The forks of a reach truck tilt and shift sideways on a single horizontal shaft. Positions are along the shaft from the truck's middle, in mm.

- Carriage plates at ±112 to ±132 hold it in lined bronze bushes, nominal bore 60, flanges outward.
- Tilt uprights at ±134.5 to ±159.5 have 60 mm holes and turn with the shaft. Each has an M10 set screw from above, at ±147.
- Two fork hangers slide on it in like bushes, and tilt with it. The bushes lie at 278 to 300 on one side and 285 to 307 on the other, and move 100 each way.
- Each hanger loads the shaft with about 18 kN, mostly forward.
- The shaft goes in from one side, through all six plates, and must come out again for new bushes.
- 300 a year, indoors, greased rarely.

Turning in the carriage's bushes and sliding in the hangers' calls for a hard, smooth, round bar. I saw it from 42CrMo4 bright bar, grind it and hard-chrome it. It is ground to 59.90 mm so that running play remains after chroming.

The outermost bush edge reaches 307 + 100 = 407 mm. A half length of 410 mm with 2 mm chamfers keeps it fully supported, so the shaft is 820 mm long.

Fully shifted, one hanger pulls about 273 mm outside its carriage bush. That bends the shaft with 4.9 kN m, or about 230 MPa, which recurs with every load and justifies the alloy steel.

Two dimples take the set screws and lock the uprights. They face up, while the bending acts mostly fore and aft. To find them blind, one end has an M12 thread for a handle and an 8 mm hole, 18 mm off centre, to turn the shaft into place.

CAD program (build123d, mm):

```python
"""Pivot shaft, drawn along z from the truck's middle; -y is up on the truck."""

import math
from build123d import *

UP = (0, 0, 1)
LEFT = (0, 1, 0)


def both(offset, centre=0):
    return (centre - offset, centre + offset)


CHANNEL_FLANGE = 52
RUN_GAP = 4
MAST_HALF = 300
INNER_RAIL_HALF = MAST_HALF - 2 * (CHANNEL_FLANGE + RUN_GAP)
CARRIAGE_HALF = INNER_RAIL_HALF - CHANNEL_FLANGE - RUN_GAP
PIVOT_D = 60
PIVOT_HALF = 410
DIMPLE, CLOCK_HOLE, BUSH_FLANGE = (10.5, 4), (8, 18), (75, 2)  # seat of a set screw in the pivot shaft, and the hole in its end that turns it there
UPRIGHT_Y = CARRIAGE_HALF + BUSH_FLANGE[1] + 0.5
UPRIGHT_T = 25


def frame(origin, z_dir, x_dir=None):
    return Location(Plane(origin, x_dir=x_dir or ((0, 1, 0) if abs(z_dir[0]) > 0.5 else (1, 0, 0)), z_dir=z_dir))


def shape(*corners, mode=Mode.ADD):
    Polygon(*corners, align=None, mode=mode)


def boss(d, start, way, length, mode=Mode.ADD):
    with Locations(frame(start, way)):
        Cylinder(d / 2, length, align=(Align.CENTER, Align.CENTER, Align.MIN), mode=mode)


def bore(d, start, way, length):
    boss(d, start, way, length, Mode.SUBTRACT)


def half_section(*corners):
    """Radius and height of each corner, for a revolve about z."""
    with BuildSketch(Plane.XZ) as section:
        shape(*corners)
    return section.sketch


def ring_section(inside, outside, z0, z1, edge=0.5):
    r, R = inside / 2, outside / 2
    rim = [(R - edge, z0), (R, z0 + edge), (R, z1 - edge), (R - edge, z1)]
    return half_section(*rim, *([(r + edge, z1), (r, z1 - edge), (r, z0 + edge), (r + edge, z0)] if inside else [(0, z1), (0, z0)]))


PIVOT_R, DRILL_POINT = PIVOT_D / 2 - 0.05, math.tan(math.radians(90 - 118 / 2))  # as ground; e7 over its chrome, to run in the pressed bushes
DIMPLE_YS = both(UPRIGHT_Y + UPRIGHT_T / 2)


def drill_hole(d, start, way, depth):
    """A blind hole that ends in the drill's point."""
    revolve(frame(start, way) * half_section((0, -1), (d / 2, -1), (d / 2, depth), (0, depth + d / 2 * DRILL_POINT)), Axis(start, way), mode=Mode.SUBTRACT)


with BuildPart() as part:
    revolve(ring_section(0, 2 * PIVOT_R, *both(PIVOT_HALF), edge=2), Axis.Z)
    for z in DIMPLE_YS:
        drill_hole(DIMPLE[0], (0, -PIVOT_R, z), LEFT, DIMPLE[1])
    bore(12, (0, 0, -PIVOT_HALF), UP, 24)  # for a handle
    drill_hole(CLOCK_HOLE[0], (0, -CLOCK_HOLE[1], -PIVOT_HALF), UP, 12)

result = part.part
```
